Each leg of a folding tripod has two flat bars side by side; this is the left one. Take the top pivot as origin, x towards the knee pivot, y upward in the leg's plane, and z sideways from the leg's middle plane.

- Top pivot: 5 mm rivet. The bar's inner face is at z = 4.
- Knee pivot: 5 mm rivet at x = 178. The inner face is at z = 2.5.
- A 3 mm thick strut hangs from the knee in the middle plane. When folded it lies between the two bars for about 85 mm beyond the knee.
- Rubber foot: its slot starts at (383.6, 18.1), runs 30 mm deep, 5 degrees below x, and grips a pair of bars 16 mm wide and 8 mm thick in all.
- Load: 140 N up at the foot, 200 mm beyond the knee, shared by two bars.
- Damp rooms; bright finish.
- 60,000 a year.

The foot's slot sets the section: two bars of 16 x 4 mm, face to face. At the knee the pair carries 140 N x 200 mm = 28 N m. Half of that on a 16 mm deep bar with a 5.2 mm hole gives 85 MPa, well inside S235 steel's 235.

At 60,000 a year the bar is blanked from 4 mm sheet, formed in a press, pierced and chrome plated. The bends all run across the bar and have a 6 mm inside radius. Both holes sit in flat lengths: about 21 mm at the top pivot and 32 mm at the knee.

Beyond the knee the bar's inner face steps out to about z = 14 and then runs in to the middle plane by x = 322, which leaves the folded strut room between the bars. Above the knee it bows out to about z = 20.5. The kinks seen from the side, 10 degrees up and then down towards the foot, are cut in the blank, so they need no bending on edge.

The part in CadQuery (millimetres):

```python
"""Left leg bar."""

from math import cos, radians, sin, tan
import cadquery as cq

PLAY = 0.2
RIVET_D = 5
NYLON_T = 1
BAR_W, BAR_T, BAR_BEND_R, KINK_RADII = 16, 4, 6, [60, 200]
THIGH, SHIN, ANKLE, IN_FOOT = 178, 139, 69, 30
SHIN_KINK = 10
ANKLE_KINK = -5
LUG_T = 6
STRUT_T = 3
HIP_GAP, KNEE_GAP = LUG_T + 2 * NYLON_T, STRUT_T + 2 * NYLON_T
BAR_OFFSETS = [(-12, HIP_GAP / 2), (15, HIP_GAP / 2), (42, 21), (THIGH - 17, KNEE_GAP / 2), (THIGH + 17, KNEE_GAP / 2), (222, 14.5), (322, 0), (425, 0)]


def polar(length, angle):
    return cq.Vector(length * cos(radians(angle)), length * sin(radians(angle)))


BAR_KNEE = cq.Vector(THIGH, 0)
BAR_HEEL = BAR_KNEE + polar(SHIN, SHIN_KINK)
BAR_ANKLE = BAR_HEEL + polar(ANKLE, ANKLE_KINK)
BAR_TIP = BAR_ANKLE + polar(IN_FOOT - BAR_W / 2, ANKLE_KINK)


def rounded_line(plane, points, radii):
    """An open line through the points, with an arc at each inner corner."""
    line = cq.Workplane(plane).moveTo(points[0].x, points[0].y)
    for before, corner, after, radius in zip(points, points[1:], points[2:], radii):
        back = (before - corner).normalized()
        ahead = (after - corner).normalized()
        setback = radius / tan(back.getAngle(ahead) / 2)
        start = corner + back * setback
        end = corner + ahead * setback
        line = line.lineTo(start.x, start.y).tangentArcPoint((end.x, end.y), relative=False)
    return line.lineTo(points[-1].x, points[-1].y)


def bar_line(side):
    """The leg bar's middle, seen on its edge: two bows, which brace the leg sideways."""
    points = [cq.Vector(x, side * (w + BAR_T / 2)) for x, w in BAR_OFFSETS]
    return rounded_line("XZ", points, [BAR_BEND_R + BAR_T / 2] * (len(points) - 2))


side = 1

section = bar_line(side).offset2D(BAR_T / 2).extrude(40, both=True)

bar = (
    rounded_line("XY", [cq.Vector(0, 0), BAR_KNEE, BAR_HEEL, BAR_TIP], KINK_RADII)
    .offset2D(BAR_W / 2)
    .pushPoints([(0, 0), (THIGH, 0)])
    .circle((RIVET_D + PLAY) / 2)
    .extrude(40, both=True)
    .intersect(section)
)

result = bar
```
